- Carries a tray with battery and camera across a quadcopter's belly, between two hanging posts.
- Datum: the bar's middle, on its upper face.
- Posts stand on the upper face at ±50 mm; they are up to 11 mm across. M4 × 12 thumb screws hold them from below and need 8 mm of thread in the post.
- The 3 mm tray plate lies on the upper face. M3 × 12 screws at ±31 mm go down through it to lock nuts 4 mm high.
- Load: 45 N downward in a hard landing, shared by the two M3 screws.
- The product needs 4,000 of them a year.

The screws settle the thickness. A 12 mm thumb screw that needs 8 mm in the post leaves 4 mm for the bar. The M3 screws agree: 3 mm of plate, 4 mm of bar and 4 mm of nut leave 1 mm of thread showing.

The bar bends between each post and the nearest tray screw, 19 mm apart. At the screw hole that gives 22.5 N × 19 mm = 428 N·mm on (12 − 3.4) × 4² / 6 = 23 mm³, or 19 MPa. Phenolic laminate carries that easily, so metal isn't needed.

The width of 12 mm covers the largest post's foot. The ends are round about the post holes, which makes the bar 112 mm long. It is routed from sheet with 4.5 and 3.4 mm holes, and is symmetrical, so it can't be fitted the wrong way round.

The model, in build123d:

```python
"""Cross bar. The origin is at the middle of its lower face; the brief's datum, on the upper face, is at z = 4."""

from build123d import *

M3_CLEAR = 3.4
M4_CLEAR = 4.5
BAR_W = 12
BAR_T = 4
BAR_SCREW_X = 31
TRAY_POST_X = 50


def both_sides(spots):
    """Each spot on the left, and its mirror image on the right."""
    return [(side * x, *rest) for x, *rest in spots for side in ((1, -1) if x else (1,))]


with BuildPart() as bar:
    with BuildSketch():
        SlotCenterToCenter(2 * TRAY_POST_X, BAR_W)
    extrude(amount=BAR_T)
    with Locations(*both_sides([(TRAY_POST_X, 0)])):
        Hole(M4_CLEAR / 2)
    with Locations(*both_sides([(BAR_SCREW_X, 0)])):
        Hole(M3_CLEAR / 2)

result = bar.part
```
